This is the top cover of a drive housing worn on the belly. Datum: the middle of the drive axis, x to the wearer's left, y toward the wearer, z up.

- The lower shell has a 2 mm wall and a level rim at z 22, with 1.5 mm sealing foam on it. In the middle it runs from y −27 to 32. Its back is hollow to R160, and two arms 27 mm wide run rearward at 57° to x.
- A plate inside has its top at z 27, with M2.5 threads at (0, 1) and (±75.5, 18).
- Holes for 2.2 × 9.5 mm tapping screws come up through the lower shell at (±124, 58), in bosses that end at z 21.5. The screw heads seat at z 19.5.
- A circuit board 1.6 mm thick stands along each arm, with its top edge at z 20. The cover keeps it down near its inner end, at (±100, 26).
- Two sprung buttons, 26 × 15 mm with R5 corners, stand at (±101, 43), long side along the arm. They rise to z 34.8 and press down 2 mm. The cover stops their ears, 31.6 mm over both along the arm, at z 29.7. A foam ring, 1 mm thick and 1.5 mm wide, lies round each button on a flange at z 29.
- A battery sleeve, 29.6 × 12.6 mm, leaves each arm's end in line with the button, with its top at z 25.8. The rim has no foam across the arm's end; there the battery's own foam gasket presses on the end, round the sleeve.
- Rain, sweat, and lithium cells close by.
- 2,000 a year.

The cover must close a curved rim against rain and give the buttons their stop. I mould it in flame-rated PC-ABS with a 2 mm wall, parted at its rim.

The rim sits at z 23, so the 1.5 mm foam is squeezed to 1 mm. Three lips, two in front and one behind, hang 2.3 mm below the rim just inside the lower wall. They place the cover and keep the long walls in line. Across the arm ends the battery's gasket closes the seam, so it is open to rain while a battery is out.

Three 8.5 mm bosses reach down to the plate at z 27. Each screw head sits in a counterbore on 2 mm of plastic. Two more bosses over the arms have 1.6 mm pilots for the tapping screws from below, and stand on the lower shell's bosses at z 21.5. A rib in each arm ends at z 20.1, just over the circuit board.

Each button has a hole with about 0.2 mm of play all round, in a collar that ends at z 29.7 and stops its ears. The collar also squeezes the button's foam ring to 0.7 mm, which keeps rain out except while the button is pressed. The arm ends are notched over the battery sleeves. The top also carries shallow grooves, 0.6 mm deep.

CAD program (build123d, mm):

```python
"""The cover, here called the yoke. The housing is the lower shell, a bay a battery sleeve, a catch a button, the chassis the plate, and a key board the circuit board in an arm."""

import functools
import math
from build123d import *

RIGHT, LEFT = SIDES = (-1, 1)
WALL, RIB, DRAFT = 2, 1.2, 1
SEAM_Z, SEAM_GAP = 22, 1
BACK_Y, BACK_R, ARM_END = 32, 160, 42.5  # the hollow back, and the angle on it where an arm ends
ARM_HEADING, ARM_W = 57, 27
YOKE_TOP = 31
SHELL_ROWS = [  # angle on the back, front x, front y, bottom z, top z
    (0, 0, -27, -40, YOKE_TOP), (6, 22, -27, -40, YOKE_TOP), (12, 43, -27, -38, YOKE_TOP), (17, 60, -26.5, -34, YOKE_TOP),
    (21, 73, -25, -29, YOKE_TOP), (24, 83, -18, -23, YOKE_TOP), (27, 90, -4, -17, 31.5), (31, 99, 10.5, -12, 32.5),
    (35, 110, 27.5, -11, 33.5), (39, 120, 43, -11, 33.5), (43, 131, 60, -11, 33.5), (47, 142, 77, -11, 33.5)]
HOUSING_FULL, YOKE_FULL = (6, 3.6), (3.4, 3)  # how square the section is, at the back and at the front
YOKE_SCREWS = [(-75.5, 18), (0, 1), (75.5, 18)]
LIPS = [(180, 13, 19), (180, 3, 9), (0, 4, 18)]  # the yoke's locating lips: front or back, from row, to row
GROOVE_DEPTH, BROW, BROW_Y = 0.6, (80, 6, 2.9), -21.3  # the oblong hollow in the yoke's front shoulder
YOKE_GROOVE, YOKE_GROOVE_W = [(-40, 4), (0, 11), (40, 4)], 1.6  # along the yoke's rear edge: angle on the back, distance from it
GILL, GILL_AT, GILL_HEADING, GILL_PITCH, GILLS = (20, 1.2), (88.5, 2), 60, 2.4, 3  # short grooves in the yoke's shoulder on each side
PAD_LIP, PAD_LIP_T = (17, 7, 1.5), 2  # a small lip at the middle of the yoke's rear edge
BAY_V, BAY_Z, BAY_PLAY = 3, 11, 0.1  # the middle of a bay, and the battery's play in it
GUIDE_RIB_U = -11
KEY_RIB_U = -43.5
ARM_SCREW = (-4.6, -8.4)
CATCH_U, CATCH_HEAD, CATCH_TOP = -30, (26, 15, 5), 34.8
CATCH_STOP_Z = 29.7
CATCH_FLANGE = 1.6
CATCH_EAR = 15.8
KEY_BOARD = (31, 21, 1.6)
KEY_BOARD_V = -4.7
KEY_BOARD_Z = 9.5
TONGUE_H = 27
TONGUE_W = 10
BLOCK_TOP = 24
CHASSIS_T = 3


def sin(degrees):
    return math.sin(math.radians(degrees))


def cos(degrees):
    return math.cos(math.radians(degrees))


def tan(degrees):
    return math.tan(math.radians(degrees))


def blend(rows, s):
    """The row at s on a smooth curve that the given rows steer."""
    rows = [[2 * a - b for a, b in zip(rows[0], rows[1])], *rows, [2 * a - b for a, b in zip(rows[-1], rows[-2])]]
    k = min(max(math.floor(s), 0), len(rows) - 4)
    t = s - k
    weights = ((1 - t) ** 3, 3 * t**3 - 6 * t * t + 4, -3 * t**3 + 3 * t * t + 3 * t + 1, t**3)
    return [sum(w * v for w, v in zip(weights, column)) / 6 for column in zip(*rows[k:k + 4])]


def skin_point(rows, full, s, turn):
    """A point of a half body on z = 0. A row is (ax, ay, bx, by, height): an arch from a (turn 0) to b (turn 180)."""
    ax, ay, bx, by, high = blend(rows, s)
    a, b, n = Vector(ax, ay), Vector(bx, by), full[turn > 90]
    r = (abs(cos(turn)) ** n + abs(sin(turn)) ** n) ** (-1 / n)
    half = (a - b).length / 2 - tan(1.5 * DRAFT) * abs(high) * r * sin(turn)
    return (a + b) / 2 + (a - b).normalized() * half * r * cos(turn) + Vector(0, 0, high * r * sin(turn))


def wall_point(rows, full, s, turn, wall):
    """The point that lies one wall under the skin, in the plane of its arch."""
    at = functools.partial(skin_point, rows, full)
    along, around = at(s + 0.01, turn) - at(s - 0.01, turn), at(s, turn + 0.1) - at(s, turn - 0.1)
    inward = around.cross((at(s, 0) - at(s, 180)).cross(Vector(0, 0, 1))).normalized() * math.copysign(1, rows[0][4])
    return at(s, turn) - inward * wall / abs(inward.dot(along.cross(around).normalized()))


def stations(rows):
    return [k / 2 for k in range(2 * len(rows) - 1)]


def half_body(rows, full, wall=0, z=0):
    """A smooth half body that stands or hangs on the level z; with a wall, the room inside it, which reaches 0.3 past that level."""
    side, sections = math.copysign(1, rows[0][4]), []
    for s in stations(rows):
        points = [wall_point(rows, full, s, turn, wall) + Vector(0, 0, z) for turn in range(0, 181, 10)]
        for k, near in ((0, 1), (-1, -2)):
            points[k] += (points[k] - points[near]) * ((z - side * bool(wall) * 0.3 - points[k].Z) / (points[k] - points[near]).Z)
        ends = [points[1] - points[0], points[-1] - points[-2]]
        sections.append(Wire([Edge.make_spline(points, ends, parameters=list(range(len(points))), scale=False), Edge.make_line(points[-1], points[0])]))
    return Solid.make_loft(sections)


def polar(radius, angle, z=0):
    return Vector(radius * cos(angle), radius * sin(angle), z)


def grown(size, by):
    """A rounded rectangle (width, depth, corner), larger by so much all round."""
    return size[0] + 2 * by, size[1] + 2 * by, max(size[2] + by, 0) if size[2] else 0


def pad(size, z0, z1, at=(0, 0), draft=DRAFT / 2):
    """A rib, pad or window of a moulding: size (width, depth, corner) at z1, wider toward z0 by the draft."""
    with BuildPart(mode=Mode.PRIVATE) as block:
        for z, (width, depth, corner) in ((z0, grown(size, abs(z1 - z0) * tan(draft))), (z1, size)):
            with BuildSketch(Plane((*at, z))):
                RectangleRounded(width, depth, corner) if corner else Rectangle(width, depth)
        loft(ruled=True)
    return block.part.solid()


def post(d, z0, z1, at=(0, 0), draft=DRAFT / 2):
    """A boss or cored hole of a moulding: d across at z1, wider toward z0 by the draft."""
    return Solid.make_cone(d / 2 + abs(z1 - z0) * tan(draft), d / 2, abs(z1 - z0), Plane((*at, z0), z_dir=(0, 0, z1 - z0)))


def both_sides(*solids):
    return [s for solid in solids for s in (solid, solid.mirror(Plane.YZ))]


def on_back(angle, into=0, z=0):
    """A place on the hollow back: x along it, away from the middle, z toward the wearer."""
    at = Vector((BACK_R + into) * sin(angle), BACK_Y + BACK_R - (BACK_R + into) * cos(angle), z)
    return Plane(at, polar(math.copysign(1, angle), angle), polar(1, angle + 90)).location


def arm(side, u=0, v=0, z=0):
    """A place in an arm, with x along it and z up."""
    at = on_back(ARM_END).position + polar(u, ARM_HEADING, z) + polar(v - ARM_W / 2, ARM_HEADING + 90)
    return Pos(side * at.X, at.Y, at.Z) * Rot(0, 0, 90 - side * (90 - ARM_HEADING))


def shell_rows(top):
    rows = [(on_back(a).position.X, on_back(a).position.Y, x, y, z1 - SEAM_Z - SEAM_GAP if top else z0 - SEAM_Z) for a, x, y, z0, z1 in SHELL_ROWS]
    return [(-ax, ay, -bx, by, high) for ax, ay, bx, by, high in rows[:0:-1]] + rows


def past_arms(wall, lean):
    return both_sides(arm(LEFT, -wall, 0, SEAM_Z) * Rot(0, lean, 0) * Solid.make_box(80, 100, 100, Plane((0, -50, -60))))


def yoke_body(wall=0):
    return half_body(shell_rows(True), YOKE_FULL, wall, SEAM_Z + SEAM_GAP).cut(*past_arms(wall, -DRAFT))


def rim_strip(turn, first, last, outer, inner, z):
    """A strip along the seam, at the front (turn 180) or the back (0), between two rows and two depths under the skin."""
    rows = shell_rows(False)
    steps = [first + (last - first) * k / 40 for k in range(41)]
    a, b = ([(p.X, p.Y, z) for p in (wall_point(rows, HOUSING_FULL, s, turn, depth) for s in steps)] for depth in (outer, inner))
    return Face(Wire([Edge.make_spline(a), Edge.make_line(a[-1], b[-1]), Edge.make_spline(b[::-1]), Edge.make_line(b[0], a[0])]))


def bay_size(u, play=0):
    """Height and width of a bay's outside at u."""
    return grown((TONGUE_H, TONGUE_W, 0), BAY_PLAY + RIB - u * tan(DRAFT / 2) + play)


def bay_notch(u, length, half=-1):
    """The bay's seat in a wall or rib of the housing (half -1) or of the yoke (1)."""
    high, wide, _ = bay_size(u - length / 2, 0.03)
    return pad((length, wide, 0), SEAM_Z, BAY_Z + half * high / 2, (u, BAY_V))


def screw_well(at, seat_z, head_d, shank_d, far, through):
    """A counterbore from far to the screw's seat, and its hole on to through."""
    return post(head_d, far, seat_z, at).fuse(post(shank_d, seat_z, through, at))


@functools.cache
def yoke_fittings():
    """Bosses, collars and ribs that hang in the yoke."""
    roof = CATCH_TOP + 1
    collar, ear_seat = (pad(size, roof, CATCH_STOP_Z, (CATCH_U, BAY_V)) for size in (grown(CATCH_HEAD, CATCH_FLANGE), (2 * CATCH_EAR + 1.6, 3, 0)))
    screw_boss = pad((12, 12, 2.4), roof, SEAM_Z + SEAM_GAP, (ARM_SCREW[0] + 3.5, ARM_SCREW[1] - 3.5))
    tongue_rib = pad((RIB, TONGUE_W, 0), roof, BAY_Z + bay_size(GUIDE_RIB_U, 0.05)[0] / 2, (GUIDE_RIB_U, BAY_V))
    board_rib = pad((RIB, 2.6, 0), roof, KEY_BOARD_Z + KEY_BOARD[1] / 2 + 0.1, (KEY_RIB_U - 1.2, KEY_BOARD_V - 1.4))
    return both_sides(*[arm(LEFT) * s for s in (collar.fuse(ear_seat), screw_boss, tongue_rib, board_rib)]) + [post(8.5, roof, BLOCK_TOP + CHASSIS_T, at) for at in YOKE_SCREWS]


@functools.cache
def yoke_lips():
    """The lips that locate the yoke in the housing, each hanging from a ledge."""
    rim = SEAM_Z + SEAM_GAP
    rib = lambda lip, *levels: Solid.make_loft([rim_strip(*lip, *level).outer_wire() for level in levels], ruled=True)
    return [rib(lip, (1, WALL + 1.6, rim), (1, WALL + 1.75, rim + 7)).fuse(rib(lip, (WALL + 0.2, WALL + 1.5, rim), (WALL + 0.25, WALL + 1.45, SEAM_Z - 1.3))) for lip in LIPS]


def yoke_wells():
    seat = BLOCK_TOP + CHASSIS_T
    catch_hole = arm(LEFT) * pad(grown(CATCH_HEAD, 0.25), CATCH_TOP + 1, CATCH_STOP_Z, (CATCH_U, BAY_V))
    return both_sides(catch_hole) + [screw_well(at, seat + WALL, 5.3, 2.8, CATCH_TOP, seat) for at in YOKE_SCREWS]


def yoke_mouths():
    return both_sides(arm(LEFT) * bay_notch(-1, 3.6, 1))


def yoke_room():
    pilot = post(1.6, SEAM_Z, 30, ARM_SCREW)
    return yoke_body(WALL).cut(*yoke_fittings(), *yoke_lips()).fuse(*yoke_mouths(), *both_sides(arm(LEFT) * pilot))


def yoke_overhangs():
    """What hangs below the yoke's rim."""
    below = Solid.make_box(400, 200, 10, Plane((-200, -100, SEAM_Z + SEAM_GAP - 10)))
    spigot = arm(LEFT) * post(4.4, SEAM_Z + SEAM_GAP, SEAM_Z - 0.5, ARM_SCREW).cut(post(1.6, SEAM_Z - 1, 30, ARM_SCREW))
    return [s & below for s in yoke_fittings() + yoke_lips() if s.bounding_box().min.Z < SEAM_Z] + both_sides(spigot)


def yoke_grooves():
    with BuildPart(mode=Mode.PRIVATE) as grooves:
        with BuildSketch(Plane.XY.offset(SEAM_Z + 2 * SEAM_GAP)):
            SlotArc(Edge.make_three_point_arc(*[on_back(*at).position for at in YOKE_GROOVE]), YOKE_GROOVE_W)
            with Locations((0, BROW_Y)):
                RectangleRounded(*BROW)
            for side in SIDES:
                with Locations(Pos(side * GILL_AT[0], GILL_AT[1]) * Rot(0, 0, side * GILL_HEADING)), GridLocations(0, GILL_PITCH, 1, GILLS):
                    SlotOverall(*GILL)
        extrude(amount=CATCH_TOP - SEAM_Z, dir=(0, 0, 1))
        add(yoke_body(GROOVE_DEPTH), mode=Mode.SUBTRACT)
    return grooves.solids()


with BuildPart() as yoke:
    add(yoke_body())
    add(pad(PAD_LIP, SEAM_Z + SEAM_GAP, SEAM_Z + SEAM_GAP + PAD_LIP_T, (0, BACK_Y), DRAFT))
    add([yoke_room(), *yoke_wells(), *yoke_grooves()], mode=Mode.SUBTRACT)
    add(yoke_overhangs())

result = yoke.part
```
